One of a pair, 300 a year, this arm carries a measuring wheel that rides on a wet bicycle tire with a few newtons. Sideways sizes count from the centre plane, the rest from the pivot along the arm: a 4 mm pivot dowel and a 3 mm stop dowel (radius 13 mm, 100° up at the lower stop, 55° of lift) stand out of a plate from 33 to 40 mm, which ends 7 mm behind the pivot; a shell lies at 40.5 mm; a 55 mm roller turns about an axis 19.5 mm ahead and 9.6 mm below at the lower stop. The wheel's axle, 25 mm out, ends at 12 mm in a 5 x 11 x 5 mm bearing from 6 mm; on a line from it, leaning 40° back from square, come a 13 x 20.5 x 1 mm sensor board, 2.6 mm off the axle, with screws 7.2 mm apart at 11.5 mm, which also hold a lid from 15.6 mm outward, and a 15.6 x 7.2 mm bridge ending at 6 mm, with M3 screws 8.4 mm apart at 19 mm; a 12 mm coil spring of 0.8 mm wire surrounds the pivot, its leg 6 mm below.

The arm starts outside the plate and ends near the middle, so it has to step in behind plate and roller. A 4.5 x 7 mm crossbar does this 12 mm behind the pivot, and clears the roller by over 4 mm. With loads of a few newtons, printed nylon is strong enough, and the step, the slot and the sensor's well come in one piece.

The outer web is 2.2 mm thick and fits between spring and shell. It has a curved slot for the stop dowel, whose ends limit the lift, a 10 mm arbor inside the spring and a peg for its leg.

The inner boss is 6 mm thick. Its bearing seat is reamed to 10.98 mm, 5 mm deep, with a 1 mm shoulder behind. Two 4 mm holes take threaded inserts for the bridge's screws.

A walled well, which the lid shuts, surrounds the sensor board against spray, and two posts, 2.6 mm high, hold the board at its distance from the axle.

The model, in build123d:

```python
"""Right arm."""

import math
from build123d import *

SIDES = (-1, 1)
LEAD_IN = 0.4
TIGHT = 0.02


def polar(centre, radius, angle):
    """The point at that radius and angle from a centre, in the centre's plane."""
    return centre[0] + radius * math.cos(math.radians(angle)), centre[1] + radius * math.sin(math.radians(angle))


def turned(point, centre, angle):
    dx, dy = point[0] - centre[0], point[1] - centre[1]
    return polar(centre, math.hypot(dx, dy), math.degrees(math.atan2(dy, dx)) + angle)


ARM_LENGTH = 25
ARM_LIFT = 55
CLEAR_M3 = 3.4
INSERT_D = 4
PLATE_X, PLATE_T = 28, 5  # inner faces of the side plates
PLATE_OUT = PLATE_X + PLATE_T
B685 = (5, 11, 5)
ARM_WEB_X = (37.2, 39.4)
ARM_BOSS_X = (6, 12)
ARM_PIN_D = 4
ARM_STOP_R, ARM_STOP_WAY, ARM_STOP_D = 13, 100, 3
BRIDGE_R, BRIDGE_LEAN, BRIDGE_SECTION, BRIDGE_PITCH = 19, 40, (15.6, 7.2), 8.4  # bridge and encoder lean back from the axle, clear of the drive's fixed part above; the wheel still meets the tire first
BRIDGE_SEAT_W, BRIDGE_SEAT_DEEP = 6.5, 2  # left arm only: there the bridge screws' heads lie on an open step, with the room of a DIN 974 counterbore
COIL_R = 6
COIL_WIRE = 0.8
PEG_AT = 9
PEG_D = 3
ARM_HUB_R, ARBOR_D = COIL_R + 1, 2 * COIL_R - 2  # the hub backs the coil, which stays clear of its arbor when wound up
ENCODER_X, ENCODER_Y, ENCODER_T, ENCODER_HOLES = 6.5, (-5.5, 15), 1, [(s * 3.6, 11.5) for s in SIDES]  # about the sensor's middle
ENCODER_RADII = (5, 2)
SENSOR_GAP = 2.6
SENSOR_PLAY = 0.4
SENSOR_WALL = 1.3


def across(x):
    """The side plane at x, with (y, z) as its coordinates."""
    return Plane.YZ.offset(x)


def prism(plane, points, length, radius=0):
    """An outline, with round corners if asked, drawn out from a plane."""
    with BuildPart() as body:
        with BuildSketch(plane) as outline:
            with BuildLine():
                Polyline(*points, close=True)
            make_face()
            if radius:
                fillet(outline.vertices(), radius)
        extrude(amount=length, dir=plane.z_dir)
    return body.part


def rods(plane, places, d, length):
    """Round bars or bores of diameter d, drawn out from a plane."""
    with BuildPart() as body:
        with BuildSketch(plane):
            with Locations(*places):
                Circle(d / 2)
        extrude(amount=length)
    return body.part


def block(xs, ys, zs):
    return Solid.make_box(*(abs(b - a) for a, b in (xs, ys, zs)), Plane((min(xs), min(ys), min(zs))))


def spun(points):
    """A body of revolution about z from its (radius, z) outline."""
    with BuildPart() as body:
        with BuildSketch(Plane.XZ):
            with BuildLine():
                Polyline(*points, close=True)
            make_face()
        revolve(axis=Axis.Z)
    return body.part


def seats(plane, places, d, length):
    """Bores like rods, with a lead-in chamfer at the plane."""
    bore = spun([(0, 0), (d / 2 + LEAD_IN, 0), (d / 2, math.copysign(LEAD_IN, length)), (d / 2, length), (0, length)])
    return [bore.moved(plane.location * Pos(*place)) for place in places]


def both_halves(right):
    return [*right, *[(-x, y) for x, y in reversed(right)]]


NYLON_SEAT_D = B685[1] - TIGHT
WHEEL_ON_ARM = (ARM_LENGTH, 0)


def from_axle(side, up):
    """A place on an arm, so far to the side of the axle and so far from it toward the bridge."""
    return turned((ARM_LENGTH + side, up), WHEEL_ON_ARM, -BRIDGE_LEAN)


WHEEL_SENSOR_SCREWS = [from_axle(*p) for p in ENCODER_HOLES]
BRIDGE_SCREWS = [from_axle(s * BRIDGE_PITCH / 2, BRIDGE_R) for s in SIDES]
LID_X = ARM_BOSS_X[1] + SENSOR_GAP + ENCODER_T


def sensor_room(x, grow, length):
    """The outline of the wheel's encoder board, grown by so much, drawn out from x."""
    with BuildPart() as room:
        with BuildSketch(across(x)):
            with Locations(Location(WHEEL_ON_ARM, -BRIDGE_LEAN)):
                add(encoder_outline(grow))
        extrude(amount=length)
    return room.part


def encoder_outline(grow=0):
    with BuildSketch() as outline:
        with Locations((0, sum(ENCODER_Y) / 2)):
            Rectangle(2 * (ENCODER_X + grow), ENCODER_Y[1] - ENCODER_Y[0] + 2 * grow)
        for end, radius in zip((0, -1), ENCODER_RADII):
            fillet(outline.vertices().group_by(Axis.Y)[end], radius + grow)
    return outline.sketch


s = 1

boss, web = [s * x for x in ARM_BOSS_X], [s * x for x in ARM_WEB_X]
cross = (12, 16.5)  # where the arm steps in behind the roller
half, top = BRIDGE_SECTION[0] / 2, BRIDGE_R + BRIDGE_SECTION[1] / 2
short = math.degrees(0.2 / ARM_STOP_R)
stop_slot = Edge.make_three_point_arc(*[polar((0, 0), ARM_STOP_R, ARM_STOP_WAY - a) for a in (short, ARM_LIFT / 2, ARM_LIFT - short)])
peg = (PEG_AT, -COIL_R - COIL_WIRE / 2 - PEG_D / 2)
with BuildPart() as part:
    with BuildSketch(across(web[0])):
        Circle(ARM_HUB_R)
        SlotArc(stop_slot, ARM_STOP_D + 4.2)
        Polygon((0, 0), polar((0, 0), ARM_STOP_R, ARM_STOP_WAY - ARM_LIFT - 10), polar((0, 0), ARM_STOP_R, ARM_STOP_WAY + 10), align=None)
        Polygon((0, -ARM_HUB_R), (peg[0] - 1, peg[1] - 2), (peg[0] + 2, peg[1] - 2), (cross[1], -3.5), (cross[1], 3.5), (0, ARM_HUB_R), align=None)
        SlotArc(stop_slot, ARM_STOP_D + 0.4, mode=Mode.SUBTRACT)
    extrude(amount=web[1] - web[0])
    add(rods(across(web[0]), [(0, 0)], ARBOR_D, s * (PLATE_OUT + 0.3) - web[0]))  # arbor of the spring
    add(rods(across(web[0]), [peg], PEG_D, -s * 2.5))
    add(block((boss[1], web[0]), cross, (-3.5, 3.5)))
    cheek = [(cross[0], -4.5), (ARM_LENGTH, -7), from_axle(half - 0.3, 0), from_axle(half, top), from_axle(-half, top), from_axle(0.3 - half, 2), (cross[0], 5)]
    add(prism(across(boss[0]), cheek, boss[1] - boss[0], 3))
    add(rods(across(boss[0]), [WHEEL_ON_ARM], B685[1] + 4.8, boss[1] - boss[0]))
    if s > 0:  # the encoder lies in a walled well
        add(sensor_room(boss[0], SENSOR_PLAY + SENSOR_WALL, LID_X - boss[0]))
        add(sensor_room(boss[1], SENSOR_PLAY, LID_X - boss[1]), mode=Mode.SUBTRACT)
    add(seats(across(s * (PLATE_OUT + 0.3)), [(0, 0)], ARM_PIN_D + 0.3, s * 10), mode=Mode.SUBTRACT)
    add(seats(across(boss[0]), [WHEEL_ON_ARM], NYLON_SEAT_D, s * B685[2]), mode=Mode.SUBTRACT)
    add(rods(across(boss[0]), [WHEEL_ON_ARM], B685[1] - 2, boss[1] - boss[0]), mode=Mode.SUBTRACT)
    if s > 0:
        add(rods(across(boss[1]), WHEEL_SENSOR_SCREWS, 5, SENSOR_GAP))
        add(rods(across(boss[0]), WHEEL_SENSOR_SCREWS, 1.8, LID_X - boss[0]), mode=Mode.SUBTRACT)
        add(rods(across(boss[0]), BRIDGE_SCREWS, INSERT_D, boss[1] - boss[0]), mode=Mode.SUBTRACT)
    else:
        add(rods(across(boss[0]), BRIDGE_SCREWS, CLEAR_M3, boss[1] - boss[0]), mode=Mode.SUBTRACT)
        step = both_halves([(half + 1, BRIDGE_R - BRIDGE_SEAT_W / 2), (half + 1, top + 1)])
        add(prism(across(boss[1]), [from_axle(*p) for p in step], BRIDGE_SEAT_DEEP), mode=Mode.SUBTRACT)

result = part.part
```
